On each driven wheel of a 65 kg patrol robot, the hub is clamped along the axle against a ball bearing. Something must fill the gap between them and pass the clamping force on.

Requirements:
- The axle is 19.98 mm in diameter here.
- The gap from the bearing's face to the hub's face is 7 mm.
- On the bearing side it may touch only the inner ring, whose outside is 27 mm. The seal and outer ring beyond stand still.
- On the other side it meets the aluminium wheel's flat web, which is 90 mm across up to its holes and is cut by the bore's 6 mm keyway.
- An M8 end screw clamps the stack with up to 15 kN.
- It turns with the axle at up to 75 rpm, and has to slide on and off by hand when a wheel is changed. The wheel's key, which stands 2.5 mm proud of the axle just beyond the ring, is taken out first.
- 100 are needed a year.

A plain turned ring does this job. Its length is the only close size, so it is parted off and then faced to 7 mm.

The outside is 26 mm, which stays 0.5 mm inside the edge of the bearing's inner ring and so never rubs on the seal. The bore is 20.2 mm: 0.22 mm of play on the axle lets it slide by hand, and the bearing and hub do the centring.

All edges have 0.5 mm chamfers, so the faces bear from 21.2 to 25 mm in diameter, an area of 138 mm². Under 15 kN that is 109 MPa. On the wheel's side the keyway leaves 126 mm², which makes it 119 MPa. C45 steel carries this without settling, and so does the wheel's softer aluminium, which takes about 200 MPa, so the end screw keeps its tension. Blackening protects it and adds almost nothing to the length.

The part in build123d (millimetres):

```python
"""Wheel spacer."""

from build123d import *

WHEEL_SPACER, WHEEL_SPACER_BORE = [(26, 7)], [(20.2, 7)]


def stepped(steps, inside=False, edge=0.5):
    """The outline (r, z) of a stepped shaft or bore, with a lead-in on every edge."""
    points, start, way = [], 0, -1 if inside else 1
    for k, (d, end) in enumerate(steps):
        proud = lambda other: not 0 <= other < len(steps) or way * (d - steps[other][0]) > 2 * edge
        points += [(d / 2 - way * edge, start), (d / 2, start + edge)] if proud(k - 1) else [(d / 2, start)]
        points += [(d / 2, end - edge), (d / 2 - way * edge, end)] if proud(k + 1) else [(d / 2, end)]
        start = end
    return points


steps = WHEEL_SPACER
bore = WHEEL_SPACER_BORE
groove = None

with BuildPart() as blank:
    with BuildSketch(Plane.XZ):
        Polygon(*stepped(steps), *(stepped(bore, True) if bore else [(0, 0), (0, steps[-1][1])])[::-1], align=None)
        if groove:
            d, start, width = groove
            outside = not bore or d - bore[-1][0] > 5
            with Locations((d / 2, start)):
                Rectangle(4, width, align=(Align.MIN if outside else Align.MAX, Align.MIN), mode=Mode.SUBTRACT)
    revolve(axis=Axis.Z)

result = blank.part
```
